An upright is needed for the left front corner of a folding wagon, joining a corner housing to a cap 390 mm above it. Measure from the centre of its foot, x forward, y outward, z up: M4 screws enter from the housing at x ±24.8, y ±19.8 and from the cap at x ±24.8, y −19.8, two 3.3 mm pegs on the cap plug 7 mm into the post at x ±24.8, y 19.8, and the housing's lips locate it from inside at y ±23.3 on a deck 62 mm long. A 34 mm bearing boss rises 15 mm into the foot, and its nut is tightened by a socket from above. The inner face at y −25 takes 4 mm rivets for a bracket (x −16 and 10, z 56.5 and 109.5) and two slide guides (x −16, z 182, 197, 299 and 314). Leaning cargo pushes 70 N along x at z 370, outdoors, on 20,000 wagons a year.

The post has to stay open from end to end for the socket, yet take screws at both ends. An extrusion in 6063-T6 does both, and 20,000 a year pays for its die.

The section is 60 x 50 mm with 1.6 mm walls. Each corner carries a screw port with a 3.3 mm core, tapped M4 to 19 mm: four at the foot, two at the top. The other two stay plain at the top for the cap's pegs. No nuts or welded end plates are needed.

The load bends the foot with 70 × 0.37 = 26 Nm. On a section modulus of about 8,500 mm³, ports included, that is only about 3 MPa in the walls, so strength doesn't set their thickness. The screws feel it more: two of them, 49.6 mm from the other pair, pull with 26 / (2 × 0.0496) = 260 N each, which is why the threads run deep.

Eight 4.1 mm rivet holes are drilled through the inner wall only, so the outer faces stay plain. Anodising protects the surface.

The part in build123d (millimetres):

```python
"""Left front post."""

import math
from build123d import *

BLIND_HOLE = 4.1  # for the 4 mm blind rivets
POST_X = 393  # along x from the wagon's middle to the posts' nearer faces
POST_DEPTH = 50
POST_LONG = {"rear": 94, "front": 60}
POST_MID = {end: POST_X + long / 2 for end, long in POST_LONG.items()}
POST_FOOT, POST_HIGH, POST_WALL = 243, 390, 1.6
PORT_INSET, PORT_D, PORT_R = 5.2, 3.3, 3.1  # screw ports in the corners
CAP_T = 4
POST_TOP = POST_FOOT + POST_HIGH + CAP_T
SPAN = 372  # pivot to pivot across one cross, open
LOW_PIVOT, HIGH_PIVOT = 330, 595
LUG_REACH = 35  # riser's axis to a pivot
RISER_X = SPAN + LUG_REACH
CLEVIS_PIN = 18.5
CLEVIS_HIGH = 28.5
BRACKET_RIVETS = [(u, w) for u in (0, 26) for w in (-12, 41)]  # along the post and up, from the bracket's floor
GUIDE_HIGH = 16
GUIDE_LEVELS = (452, HIGH_PIVOT + CLEVIS_PIN - CLEVIS_HIGH - GUIDE_HIGH)
GUIDE_RIVETS = (-12, -27)
BATTERY = (90, 39, 168)
DOCK_T = 3
TRAY_HIGH = POST_TOP - BATTERY[2] - DOCK_T - POST_FOOT
TRAY_SCREWS = [(u, TRAY_HIGH - 12.5) for u in (-14, 14)]
BUTTON_AT, LAMPS_AT = (-10, 150), [(-10, 172), (-10, 184)]  # on the right rear post's back: v and height
HARNESS_HOLE = (16, 32)  # in the rear posts' inner walls: u and height
BEEPER_HOLES = [(9 + du, 168 + dz) for du in (-6, 0, 6) for dz in (-6, 0, 6)]


def rect(x0, x1, y0, y1, r=0):
    """Corners of a rectangle. A corner is (x, y) or (x, y, radius); outlines run anticlockwise."""
    return [(x0, y0, r), (x1, y0, r), (x1, y1, r), (x0, y1, r)]


def centred(w, h, r=0):
    return rect(-w / 2, w / 2, -h / 2, h / 2, r)


def both_sides(half):
    """An outline from its right half, given from the bottom up."""
    return [*half, *[(-p[0], *p[1:]) for p in reversed(half)]]


def bends_of(corners):
    """Each corner's point, radius and the unit vectors to its two neighbours."""
    points = [Vector(*c[:2]) for c in corners]
    for k, c in enumerate(corners):
        yield points[k], c[2] if len(c) > 2 else 0, (points[k - 1] - points[k]).normalized(), (points[(k + 1) % len(points)] - points[k]).normalized()


def outline(corners, z=0):
    """The sketch of an outline at height z."""
    edges, ends = [], []
    for p, r, back, on in bends_of(corners):
        half = math.radians(back.get_angle(on)) / 2
        ends.append((p + back * (r / math.tan(half)), p + (back + on).normalized() * (r / math.sin(half) - r), p + on * (r / math.tan(half))))
    for (a, m, b), (c, _, _) in zip(ends, ends[1:] + ends[:1]):
        if (a - b).length > 1e-4:
            edges.append(Edge.make_three_point_arc(a, m, b))
        if (b - c).length > 1e-4:
            edges.append(Edge.make_line(b, c))
    return Pos(0, 0, z) * Face(Wire(edges))


def slab(corners, z0, z1, mode=Mode.ADD, on=Plane.XY):
    extrude(on * outline(corners, z0), amount=z1 - z0, dir=on.z_dir, mode=mode)


def rod(d, start, end):
    way = Vector(end) - Vector(start)
    return Solid.make_cylinder(d / 2, way.length, Plane(start, z_dir=way))


def holes(d, places, z0, z1):
    add([rod(d, (*p, z0), (*p, z1)) for p in places], mode=Mode.SUBTRACT)


def ports(end):
    """The posts' screw ports, the two on the inner side first."""
    return [(su * (POST_LONG[end] / 2 - PORT_INSET), sv * (POST_DEPTH / 2 - PORT_INSET)) for sv in (-1, 1) for su in (-1, 1)]


def post_outline(end):
    return centred(POST_LONG[end], POST_DEPTH, PORT_INSET)


def post_room(end):
    u, v, notch = POST_LONG[end] / 2 - POST_WALL, POST_DEPTH / 2 - POST_WALL, PORT_INSET + PORT_R - POST_WALL
    return both_sides([(u - notch, -v, 1), (u - notch, notch - v, PORT_R), (u, notch - v, 1), (u, v - notch, 1), (u - notch, v - notch, PORT_R), (u - notch, v, 1)])


def post_rivets(end):
    """u and height of the blind rivets in a post's inner wall."""
    u = RISER_X - POST_MID[end]
    return [(u + du, LOW_PIVOT - CLEVIS_PIN + dz - POST_FOOT) for du, dz in BRACKET_RIVETS] + [(u, z + dz - POST_FOOT) for z in GUIDE_LEVELS for dz in GUIDE_RIVETS]


def post_holes(end, hand):
    """Mouth, direction and diameter of each hole in a post's walls."""
    inner = [(u, z, BLIND_HOLE) for u, z in post_rivets(end)] + [(*HARNESS_HOLE, 16.5)] * (end == "rear")
    panel = []
    if (end, hand) == ("rear", 1):
        inner += [(*at, 4.5) for at in TRAY_SCREWS] + [(*at, 3.4) for at in BEEPER_HOLES]
        panel = [(*BUTTON_AT, 12), *[(*at, 5) for at in LAMPS_AT]]
    return [((u, -hand * POST_DEPTH / 2, z), (0, hand, 0), d) for u, z, d in inner] + [((POST_LONG[end] / 2, v, z), (-1, 0, 0), d) for v, z, d in panel]


def post_taps(end, hand):
    """Mouth and direction of each M4 thread in the ports."""
    return [((u, v, 0), (0, 0, 1)) for u, v in ports(end)] + [((u, hand * v, POST_HIGH), (0, 0, -1)) for u, v in ports(end)[:2]]


POST_TAP = 19
end = "front"
hand = 1

with BuildPart() as piece:
    slab(post_outline(end), 0, POST_HIGH)
    slab(post_room(end), 0, POST_HIGH, Mode.SUBTRACT)
    holes(PORT_D, ports(end), 0, POST_HIGH)
    add([rod(4, at, Vector(at) + Vector(way) * POST_TAP) for at, way in post_taps(end, hand)], mode=Mode.SUBTRACT)
    add([rod(d, at, Vector(at) + Vector(way) * (POST_WALL + 1)) for at, way, d in post_holes(end, hand)], mode=Mode.SUBTRACT)

result = piece.part
```
